- Carries the magnets of an outrunner drone motor and closes their magnetic circuit from outside.
- Heights from the motor's mounting face.
- Above: an aluminium cap with a 26.26 mm spigot, and a shoulder at height 28 to press against.
- Inside: fourteen magnets of 0.73 g, bonded in, on a 26.1 mm outer circle, from height 9.5 to 22.5.
- Around: a fixed shell opening of 29.2 mm that the turning part must not touch.
- Below: three motor leads pass outward, their tops at height 6.2.
- Speed: 10,700 rpm. It must run true, as the magnets clear the stator by 0.3 mm.
- Outdoors, open to the air.
- Needed: 80,000 a year.

The magnetic circuit demands a steel that carries flux well, so I use mild steel, nickel plated against rust. Turning from 30 × 2.5 mm tube cuts the inside and outside in one chucking, which keeps them concentric. The tube's 25 mm bore leaves 0.6 mm a side to cut, enough to clean up a bore that lies off centre.

The bore is 26.2 mm: 0.06 mm tight on the cap's spigot, with 0.05 mm of glue around the magnets. Outside, 28 mm leaves 0.6 mm to the shell. The wall is therefore 0.9 mm, thin for a yoke, and I expect it to be near saturation between the poles.

The magnets load it little; the press on the spigot stresses it far more. Each magnet pulls outward with 0.00073 × 0.0122 × 1,120² = 11 N, which makes about 2 MPa of hoop stress.

It is 20.5 mm long, from the cap's shoulder down to height 7.5. That covers the magnets with 2 mm to spare and stays 1.3 mm above the leads. A 0.3 mm chamfer in the upper bore starts the press fit.

The part in CadQuery (millimetres):

```python
"""Rotor ring. Its lower end lies on z = 0, which is height 7.5 above the motor's mounting face."""

import cadquery as cq

CAN_D, CAN_TOP, RING_BORE, RING_Z = 28, 29, 26.2, 7.5
CAP_FLANGE = 1
RING_H = CAN_TOP - CAP_FLANGE - RING_Z
LEAD_IN = 0.3

result = (
    cq.Workplane("XY")
    .circle(CAN_D / 2)
    .circle(RING_BORE / 2)
    .extrude(RING_H)
    .faces(">Z")
    .edges(cq.selectors.RadiusNthSelector(0))
    .chamfer(LEAD_IN)
)
```
